A spray drone's tank is screwed down on two hollow side rails. Each long screw enters from below and must find its way up through the closed rail without squashing it. This part does both jobs.
- Rail: 65 mm high, 25 mm wide, 2 mm walls.
- Holes, on one upright axis: 8.2 mm in the bottom wall, 5.5 mm in the top wall. The axis lies 4.5 mm from the inner face of one side wall.
- Screw: M5, with a head 8.5 mm across that sits at the rail's underside.
- Tightening force: up to 3 kN.
- Fixing: glued into the rail before the tank is mounted.
- Leads and a hose share the rail and must keep the rest of its width.
- Outdoors, wet.
- 8,000 a year.

The part has to guide a screw and carry its 3 kN past a thin box. A plain tube does both. At 8 mm outside it slips through the 8.2 mm hole below but cannot pass the 5.5 mm hole above. Glue keeps it upright on the holes' axis, where an M5 screw and nut hold it until the glue has set: loose, with 0.2 mm of play in a 2 mm wall, its top could lean about 5 mm away from the upper hole, and it would drop out whenever the screw is drawn.

It is 63 mm long, the rail's height less one wall. Its lower end is then flush with the underside, where the screw head meets it, and its upper end bears on the inside of the top wall. The wall is 1 mm, which leaves a 6 mm bore for the M5 screw. The section is 22 mm², so 3 kN gives 136 MPa, which 6061-T6 bears.

The sleeve takes up only 8 mm of the rail's 21 mm inner width, and its round outside has no edge to chafe the leads. It is cut from stock tube and tumbled to take off the burrs; nothing else needs machining.

The part in build123d (millimetres):

```python
"""Rail sleeve."""

from functools import cache
from build123d import *

BOX_H = 65
BOX_WALL = 2
CRUSH_D = 8


def outline(points, radius=0, plane=Plane.XY):
    """A polygon, with its corners rounded."""
    points = [tuple(p)[:2] for p in points]
    if sum(a[0] * b[1] - b[0] * a[1] for a, b in zip(points, points[1:] + points[:1])) < 0:
        points.reverse()
    with BuildSketch(plane) as sketch:
        Polygon(*points, align=None)
        if radius:
            fillet(sketch.vertices(), radius)
    return sketch.sketch


def turned(profile, axis=Axis.Z, mode=Mode.ADD):
    """Revolves a profile of (radius, length along the axis)."""
    plane = Plane(axis.position, z_dir=axis.direction)
    revolve(outline(profile, plane=Plane(axis.position, x_dir=plane.x_dir, z_dir=-plane.y_dir)), axis, mode=mode)


def ring(d, bore, z0, z1, lead=0, mode=Mode.ADD):
    """A tube or disc about z, with a lead-in on its outer edges."""
    outer = [(d / 2 - lead, z0), (d / 2, z0 + lead), (d / 2, z1 - lead), (d / 2 - lead, z1)] if lead else [(d / 2, z0), (d / 2, z1)]
    turned([(bore / 2, z0), *outer, (bore / 2, z1)], mode=mode)


RAIL_SLEEVE = (CRUSH_D, 1, BOX_H - BOX_WALL)          # diameter, wall, length


@cache
def make_rail_sleeve():
    """Leads a tank screw up through the rail, past the leads and the hose"""
    d, wall, length = RAIL_SLEEVE
    with BuildPart() as sleeve:
        ring(d, d - 2 * wall, 0, length)
    return sleeve.part


result = make_rail_sleeve()
```
